A six-axis robot arm needs 200 forearms a year that join the elbow to the first wrist joint, carry the cables inside and house the wrist's drive. From the elbow's joint face: its output flange enters 12 mm, 102 mm across, and is held by twelve radial M4 screws 6 mm in, evenly spaced but for one that stands 5° off, so that the flange fits one way only. The wrist's axis is parallel, 458 mm away, and its joint face, looking the same way, lies 12 mm back. The forearm stays 0.5 mm behind it, clear of the wrist that turns there. From that face the drive needs an 82 mm seal seat, an 80 mm reducer seat 36.5 mm deep with eight M3 screws and, midway between two of them, a 2.5 mm dowel on a 74 mm circle, room behind for a 67 mm motor, and an 80 mm cover seat ending at 104 mm. A 14 kg load hangs 106 mm beyond the wrist's axis; with the arm's own weight the elbow sees 120 N m, in a cleanroom.

The part is a hollow bend with a barrel at its end, which suits a casting on a core. At 200 a year I choose sand casting in A356, and machine only the seats. Elbow and wrist faces look the same way, so the neck's bore and the reducer's seat are cut in one set-up, which keeps their axes parallel.

The neck is 114 mm across. A quarter bend leads into a tube that tapers from 90 to 80 mm, with its axis 65 mm from the elbow's face. The tube's wall is 4.5 mm: at its root 120 N m gives only 5 MPa, so pouring decides it. The neck is cast 9 mm thick, to leave metal round the flange's bore, and chills under it make it freeze soundly beside the thinner tube. The ring behind the reducer's seat is cast thicker still, 13.5 mm, and must be sound for its M3 threads, so a feeder opens straight into it from the barrel's outside: the walls on either side of the ring, 7 and 4.5 mm as cast, freeze first and would cut it off.

The barrel is 90 mm outside. That leaves 5 mm round the reducer and 4 mm round the seal, enough if the cast skin strays by 1.5 mm.

The part in CadQuery (millimetres):

```python
"""Forearm."""

import math
import cadquery as cq

LEAD_IN = 0.5
PITCH = {2.5: 0.45, 3: 0.5, 4: 0.7, 5: 0.8, 6: 1, 8: 1.25, 10: 1.5}
CORE = {2.5: 2.05, 3: 2.5, 4: 3.3, 5: 4.2, 6: 5, 8: 6.8, 10: 8.5}
CLEAR = {2.5: 2.9, 3: 3.4, 4: 4.5, 5: 5.5, 6: 6.6, 8: 9, 10: 11}
SINK = 2.24  # ISO 10642 head, in diameters
FOREARM = 458
FORE_TUBE = (90, 80)
ELBOW_INNER_R, ELBOW_OFFSET = 6, 65
SEAT_WALL = 5
JOINT_GAP = 0.5
CAP_H = 6
CAP_T = 2.9
CAP_SPIGOT = 5
SEAL_W, BEARING_W, SHIELD_SPIGOT, SHIELD_LIP, BOARD_T = 4, 7, 9, 1.5, 1.6
ODD_SCREW = 5
CLOCK_PIN = (2.5, 10)


class MEDIUM:
    """The joint at the elbow."""
    neck, spigot, spigot_h = 114, 102, 12
    screw, count = 4, 12
    throat = spigot - 6


class SMALL:
    """The joint at the wrist. z runs from the joint face back into the barrel; the stations follow from the parts' lengths."""
    wall, front, web, screw, count = 4.5, 53, 5, 3, 8
    reducer, fixed_pcd, spline_h, race_h, brim_h = 80, 74, 7, 16, 3
    case, case_flange, ring_h, stator_h = 67, 5, 11, 19
    post_low, post_high = 20, 10
    barrel = reducer + 2 * SEAT_WALL
    room = barrel - 2 * wall
    z_race = web + spline_h
    z_brim = z_race + JOINT_GAP + race_h
    z_case = z_brim + brim_h
    z_seat = z_case + case_flange
    z_ring = z_seat + ring_h
    z_bearing = z_case + SEAL_W + 0.5
    z_stator = z_bearing + BEARING_W + 1.5
    z_shield = z_stator + stator_h + 1.5
    z_brake = z_shield + SHIELD_SPIGOT + SHIELD_LIP
    z_board = z_brake + post_low
    length = z_board + BOARD_T + post_high + CAP_T
    z_end = length - CAP_H


def polar(radius, angle):
    return radius * math.cos(math.radians(angle)), radius * math.sin(math.radians(angle))


def one_way(count, start):
    """The angles of a ring of screws, the first off its place."""
    return [start + 360 * k / count + ODD_SCREW * (k == 0) for k in range(count)]


def turned(points, origin=(0, 0, 0)):
    """Revolves an outline of (radius, z) points."""
    return cq.Workplane("XZ", origin=origin).polyline(points).close().revolve(360, (0, 0), (0, 1))


def post(d, z0, z1, origin=(0, 0, 0)):
    return cq.Workplane("XY", origin=origin).workplane(offset=z0).circle(d / 2).extrude(z1 - z0)


WRIST_AT = (FOREARM, 0, ELBOW_OFFSET - SMALL.front)  # J4 in the forearm
SEAL_SEAT, CLOCK_DEPTH, CAP_BORE = JOINT_GAP + 1 + SEAL_W, 6, CAP_SPIGOT + 6  # the cap's seat is bored right through the cast lip, which the driver board passes


def barrel_room(s):
    """The cored inside of a barrel, with stock for the seats of reducer and cap."""
    seat, throat, taper = s.reducer / 2 - 2, s.case / 2 - 2, s.z_ring + (s.room - s.case) / 2
    return [(0, -1), (seat, -1), (seat, s.z_seat - 2), (throat, s.z_seat - 2), (throat, s.z_ring), (s.room / 2, taper),
            (s.room / 2, s.z_end - CAP_SPIGOT - 5), (seat, s.z_end - CAP_SPIGOT - 3), (seat, s.length), (0, s.length)]


def machine_barrel(body, s, origin):
    r, seal, cap = s.reducer / 2, s.reducer / 2 + 1, s.z_end - CAP_BORE
    body = body.cut(turned([
        (0, JOINT_GAP), (seal + LEAD_IN, JOINT_GAP), (seal, JOINT_GAP + LEAD_IN), (seal, SEAL_SEAT), (r, SEAL_SEAT), (r, s.z_seat),
        (s.case / 2 + 0.2, s.z_seat), (s.case / 2 + 0.2, s.z_ring + 3), (0, s.z_ring + 3)], origin))
    body = body.cut(turned([(0, cap), (r, cap), (r, s.z_end - LEAD_IN), (r + LEAD_IN, s.z_end), (0, s.z_end)], origin))

    # Blind tapped holes; the core hole goes three pitches deeper.
    x, y, z = origin[0], origin[1], origin[2] + s.z_seat
    depth = s.ring_h - s.screw - 1
    seats = cq.Workplane("XY", origin=(x, y, z)).polarArray(s.fixed_pcd / 2, 0, 360, s.count)
    body = body.cut(seats.circle(s.screw / 2).extrude(depth))
    seats = cq.Workplane("XY", origin=(x, y, z)).polarArray(s.fixed_pcd / 2, 0, 360, s.count)
    body = body.cut(seats.circle(CORE[s.screw] / 2).extrude(depth + round(3 * PITCH[s.screw], 1)))

    # Blind dowel hole between two screws; the drill goes deeper than the reamer.
    d = CLOCK_PIN[0]
    dx, dy = polar(s.fixed_pcd / 2, -180 / s.count)
    return body.cut(turned([
        (0, 0), (d / 2, 0), (d / 2, CLOCK_DEPTH), (d / 2 - 0.1, CLOCK_DEPTH), (d / 2 - 0.1, CLOCK_DEPTH + 0.6),
        (0, CLOCK_DEPTH + 0.6 + 0.3 * (d - 0.2))], (x + dx, y + dy, z)))


def machine_neck(body, s):
    r = s.spigot / 2
    body = body.cut(turned([(0, 0), (r + LEAD_IN, 0), (r, LEAD_IN), (r, s.spigot_h), (0, s.spigot_h)]))

    # Countersunk holes for ISO 10642 screws.
    hole, head = CLEAR[s.screw] / 2, SINK * s.screw / 2
    outside, z = s.neck / 2, s.spigot_h / 2
    screw = (
        cq.Workplane("XZ")
        .polyline([(r - 1, z), (r - 1, z + hole), (outside - (head - hole), z + hole),
                   (outside + 0.3, z + head + 0.3), (outside + 0.3, z)])
        .close()
        .revolve(360, (0, z), (1, z))
    )
    for angle in one_way(s.count, 180 / s.count):
        body = body.cut(screw.rotate((0, 0, 0), (0, 0, 1), -angle))
    return body


def taper(d0, d1, x0, x1, z):
    return cq.Workplane(obj=cq.Solid.makeCone(d0 / 2, d1 / 2, x1 - x0, cq.Vector(x0, 0, z), cq.Vector(1, 0, 0)))


ELBOW_X, ELBOW_Z = MEDIUM.neck / 2 + ELBOW_INNER_R, ELBOW_OFFSET - FORE_TUBE[0] / 2 - ELBOW_INNER_R  # the point that the elbow bends about


def elbow_bend(first_wall, last_wall):
    """A quarter turn from the neck into the tube, lofted through circles that fan about its inner corner."""
    sections = []
    for part in (0, 0.25, 0.5, 0.75, 1):
        eased, angle = part * part * (3 - 2 * part), math.radians(90 * part)
        r = (MEDIUM.neck + (FORE_TUBE[0] - MEDIUM.neck) * eased) / 2
        inward = cq.Vector(math.cos(angle), 0, -math.sin(angle))
        plane = cq.Plane(
            origin=cq.Vector(ELBOW_X, 0, ELBOW_Z) - inward * (ELBOW_INNER_R + r),
            xDir=inward,
            normal=cq.Vector(math.sin(angle), 0, math.cos(angle)),
        )
        sections.append(cq.Workplane(plane).circle(r - first_wall - (last_wall - first_wall) * eased).val())
    return cq.Workplane(obj=cq.Solid.makeLoft(sections))


def forearm_skin():
    return (
        post(MEDIUM.neck, 0, ELBOW_Z)
        .union(elbow_bend(0, 0))
        .union(taper(*FORE_TUBE, ELBOW_X, FOREARM, ELBOW_OFFSET))
        .union(post(SMALL.barrel, JOINT_GAP, SMALL.z_end, WRIST_AT))
    )


def forearm_core():
    neck_wall = (MEDIUM.neck - MEDIUM.throat) / 2
    return (
        post(MEDIUM.throat, -1, ELBOW_Z)
        .union(elbow_bend(neck_wall, SMALL.wall))
        .union(taper(*(d - 2 * SMALL.wall for d in FORE_TUBE), ELBOW_X, FOREARM, ELBOW_OFFSET))
        # keeps the barrel's wall whole round the reducer, where the tube's core would cut it
        .cut(post(SMALL.barrel, -2, SMALL.z_ring, WRIST_AT))
        .union(turned(barrel_room(SMALL), WRIST_AT))
    )


arm = forearm_skin().cut(forearm_core())
arm = machine_neck(arm, MEDIUM)
arm = machine_barrel(arm, SMALL, WRIST_AT)

result = arm
```
